Design the lower half of a control box that holds one circuit board and its panel sockets on a flat deck. Yearly need: two.

Dimensions in mm from the middle of the underside; x across, y along.
- The board, 130 x 190, stands on M3 spacers at x = ±60, y = 0 and ±90. Their 6 mm studs point down into threads in the deck and must find at least 3.5 mm there.
- A separate lid closes the top and both ends. It is 160 wide, rests at a height of 85, and its end walls' inner faces are at y = ±112.
- M12 panel sockets, all at a height of 50: six on the -x side at y = ±16, ±48 and ±80; three on the +x side at y = -70, 52 and 80. Their nuts go on from inside.
- Plugs are pushed in and pulled out by hand. Indoors, 24 V.

With the lid closing top and ends, this half needs only a floor and two side walls, so it is a plain U with two folds. The open ends leave room for a hand and a spanner behind the socket nuts.

I choose 2 mm 5052-H32 aluminium, which folds at an inside radius of 2 mm without cracking and stands up to plugging. It also leaves 4 mm of each spacer's stud for the deck. The same six spacers thus hold board and tray, through 3.4 mm holes, and the tray needs no screws of its own.

The outside is 160 mm wide and 85 mm high, so the lid sits on the wall tops and ends level with the sides. The length is 220 mm, 2 mm short of the lid's wall at each end. Socket holes are 12.4 mm for the M12 threads. All holes are lasered in the flat, and the folded part is tumbled to take off sharp edges.

The model, in CadQuery:

```python
"""Tray."""

import cadquery as cq

TAPE_CORNER = 2
CLEAR = {3: 3.4, 4: 4.5, 5: 5.5, 6: 6.6, 8: 9}
BOX_W = 160
BOX_L = 220
BOX_H = 85
SHEET = 2
BEND_R = 2
BOARD_HOLES = [(x, y) for x in (-60, 60) for y in (-90, 0, 90)]
WALL_Z, LINE_YS = 50, [80 - 32 * n for n in range(6)]  # height of all sockets; places along y of the six in the left wall
POWER_Y = -70
USB_Y = 52
VIDEO_Y = 80
SOCKET_D = 12


def wall_holes(side, ys):
    """Cutters for the sockets in the tray's left (-1) or right (1) wall."""
    return (
        cq.Workplane("YZ", origin=(side * BOX_W / 2, 0, 0))
        .pushPoints([(y, WALL_Z) for y in ys])
        .circle((SOCKET_D + 0.4) / 2)
        .extrude(SHEET, both=True)
    )


inside = (
    cq.Workplane("XY", origin=(0, 0, SHEET))
    .box(BOX_W - 2 * SHEET, BOX_L, BOX_H, centered=(True, True, False))
    .edges("|Y and <Z")
    .fillet(BEND_R)
)
board_holes = (
    cq.Workplane("XY")
    .pushPoints(BOARD_HOLES)
    .circle(CLEAR[3] / 2)
    .extrude(SHEET, both=True)
)

result = (
    cq.Workplane("XY")
    .box(BOX_W, BOX_L, BOX_H, centered=(True, True, False))
    .edges("|Y and <Z")
    .fillet(BEND_R + SHEET)
    .cut(inside)
    .edges("|X and >Z")
    .fillet(TAPE_CORNER)
    .cut(board_holes)
    .cut(wall_holes(-1, LINE_YS))
    .cut(wall_holes(1, (POWER_Y, USB_Y, VIDEO_Y)))
)
```
